Fingers must be kept from a toothed belt where it runs round the motor's pulley. Datum: the motor's axis and the top of its mounting plate; y points along the belt to the driven pulley.

- The small pulley is 67 mm across and ends 47.3 mm up.
- The belt's strands spread from ±33 mm at the pulley to ±63 mm at y = 178.
- A fixed guard round the driven pulley begins at y = 172.9. It has a window 148 mm wide, under a sheet 54.2 mm up; the two guards should overlap there.
- The mounting plate has M5 threads at x = ±86, y = 56 and 135, and slides up to 14 mm toward the driven pulley and 6 mm away from it.
- Fixed pillars, 30 mm thick, stand at x = ±115, y = 125.

The plate closes the space from below, except for a hole 180 mm across round the motor's axis, in which the motor's face lies 8.7 mm below the plate's top. Thirty a year, inside a damp cabinet.

Height is tight: the pulley ends at 47.3 mm and the fixed guard's sheet is at 54.2. A 1.9 mm sheet with its outside at 53 mm leaves 3.8 mm over the pulley and 1.2 mm under the guard.

The form is a hat section in 304, laser cut and folded. Outside it is 144 mm wide, 2 mm clear of the window on each side; inside, its walls stand about 7 mm from the belt at the wide end. It runs to y = 178, so it overlaps the fixed guard by 5 mm and slides in the window as the belt is tightened. In the last millimetre of the 6 mm take-up that overlap is gone, a weak spot. The end behind the pulley is folded down at y = −39, 3.7 mm from it. It ends in a lip that reaches 7 mm below the plate's top, into the motor's hole: an end level with the plate would leave a slot 8.7 mm high, for which ISO 13857 asks 80 mm of distance to the pulley. The lip is 158 mm wide; at the 133 mm of the end above it, the hole would stay open for 14.6 mm on each side. That leaves 1.7 mm over the motor's face and 2 mm at the hole's edge. Because of the lip the hood is tipped in, far end first.

The feet reach x = ±96, 4 mm short of the pillars. They stop at y = 150, so that 14 mm of travel doesn't drive them into the guard. Four 5.5 mm holes match the threads. The corners stay open for folding.

CAD program (FreeCAD, mm):

```python
"""Belt hood. A hat section, shut at its near end; the origin is on the motor's axis."""

import FreeCAD as App
import Part
from FreeCAD import Vector
import math

SKIN = 1.9
BEND_R = 3
RELIEF = 0.6
HOOD_W, HOOD_H, HOOD_NEAR, HOOD_FAR, HOOD_FOOT, HOOD_FOOT_END = 144, 53, -39, 178, 24, 150  # measured from the motor's axis
HOOD_SCREWS = [(i * (HOOD_W / 2 + 14), y) for y in (56, 135) for i in (-1, 1)]
LIP_W, LIP_H = 158, 7  # reaches into the motor's hole, 1.7 short of the motor's face
UP = Vector(0, 0, 1)


def outline(points, origin, across):
    """A closed outline; a third number rounds that corner, which must be square."""
    corners = [origin + across * p[0] + UP * p[1] for p in points]
    ends = []
    for k, p in enumerate(corners):
        r = points[k][2] if len(points[k]) > 2 else 0
        a = (corners[k - 1] - p).normalize()
        b = (corners[(k + 1) % len(corners)] - p).normalize()
        middle = p + (a + b) * (r * (1 - math.sqrt(0.5)))
        ends.append((p + a * r, middle, p + b * r))
    edges = []
    for k, (start, middle, end) in enumerate(ends):
        edges.append(Part.makeLine(ends[k - 1][2], start))
        if len(points[k]) > 2:
            edges.append(Part.Arc(start, middle, end).toShape())
    return Part.Face(Part.Wire(edges))


def mirrored(points):
    return [(-p[0], *p[1:]) for p in points]


w, corner = HOOD_W / 2, BEND_R + SKIN + RELIEF
outer_r = BEND_R + SKIN

# the hat section, along the belt
upper = [(w + HOOD_FOOT, SKIN), (w, SKIN, BEND_R), (w, HOOD_H, outer_r)]
lower = [(w + HOOD_FOOT, 0), (w - SKIN, 0, outer_r), (w - SKIN, HOOD_H - SKIN, BEND_R)]
section = upper + mirrored(upper[::-1]) + mirrored(lower) + lower[::-1]
hat = outline(section, Vector(0, HOOD_FAR, 0), Vector(1, 0, 0))
hat = hat.extrude(Vector(0, -(HOOD_FAR - HOOD_NEAR - corner), 0))

# the near end, folded down from the top
section = [
    (0, HOOD_H),
    (HOOD_NEAR, HOOD_H, outer_r),
    (HOOD_NEAR, 0),
    (HOOD_NEAR + SKIN, 0),
    (HOOD_NEAR + SKIN, HOOD_H - SKIN, BEND_R),
    (0, HOOD_H - SKIN),
]
near_end = outline(section, Vector(-(w - corner), 0, 0), Vector(0, 1, 0))
near_end = near_end.extrude(Vector(2 * (w - corner), 0, 0))

# its lip keeps fingers from passing under it, through the motor's hole
lip = Part.makeBox(LIP_W, SKIN, LIP_H, Vector(-LIP_W / 2, HOOD_NEAR, -LIP_H))

hood = hat.fuse(near_end).fuse(lip).removeSplitter()

# the feet stop short of the far end
pocket = Part.makeBox(2 * HOOD_W, HOOD_FAR, corner, Vector(-HOOD_W, HOOD_FOOT_END, 0))
holes = [Part.makeCylinder(5.5 / 2, SKIN, Vector(x, y, 0)) for x, y in HOOD_SCREWS]

result = hood.cut([pocket] + holes).removeSplitter()
Part.show(result)
```
